The head of a rotary evaporator rides up and down on a carriage, which runs on two upright rods 84 mm apart. Design the rod. Heights are from the floor of its socket.

- Lower end: stands in a 20.05 mm bore, 28 mm deep, in a cast base. The socket's floor is 12 mm thick and has a 9 mm hole, reached from below.
- Upper end: carries a 10 mm steel bridge, whose underside is 412 mm up. It has a 9 mm hole on the rod's axis.
- Two ball bushings run on each rod and need a 20 h6 shaft. They cover 212 to 282 mm with the carriage down and 342 to 412 mm with it up.
- The pair of rods takes a tipping moment of 22 N m (150 N, 145 mm in front). The raised carriage may lean 1 mm at most, or the flask visibly nods.
- Damp air from a hot water bath; ethanol wiping.
- 2,000 a year.

Socket, bridge and bushings fix the length at 412 mm and the diameter at 20 mm. What remains is the surface, the ends and a check on stiffness.

Steel balls run on a narrow line and would groove a soft rod, so I use hardened shafting. Steam would rust it, so it is hard chromed. The rod is first ground to 19.96 mm; 17 µm of chrome on each side brings it to 19.994 mm, inside h6.

Each rod takes half the moment, 11 N m. With the carriage up, its middle is 349 mm above the socket's mouth. The lean is 11,000 x 349² / (2 x 205,000 x 7,854) = 0.4 mm, within the 1 mm allowed.

Both ends are faced and tapped M8, 20 mm deep, so one screw from below and one from above hold the rod without anything standing proud of its surface. A 1 mm chamfer at each end leads the rod into its socket and into the bushings.

CAD program (CadQuery, mm):

```python
"""Guide rod. z = 0 is the bench; the socket's floor, from which the brief counts, is at z = 28."""

import cadquery as cq

STROKE = 130
ROD_D = 20
ROD_FOOT = 28
ROD_GROUND = ROD_D - 0.04  # hard chrome brings it to 20 h6
CARRIAGE_Z = 240
CARRIAGE_H = 70
CARRIAGE_TOP = CARRIAGE_Z + CARRIAGE_H
BRIDGE_Z = CARRIAGE_TOP + STROKE

r = ROD_GROUND / 2

result = (
    cq.Workplane("XY", origin=(0, 0, ROD_FOOT))
    .circle(r)
    .extrude(BRIDGE_Z - ROD_FOOT)
    .edges("%CIRCLE")
    .chamfer(1)
    .faces(">Z")
    .workplane()
    .hole(8, 20)
    .faces("<Z")
    .workplane()
    .hole(8, 20)
)
```
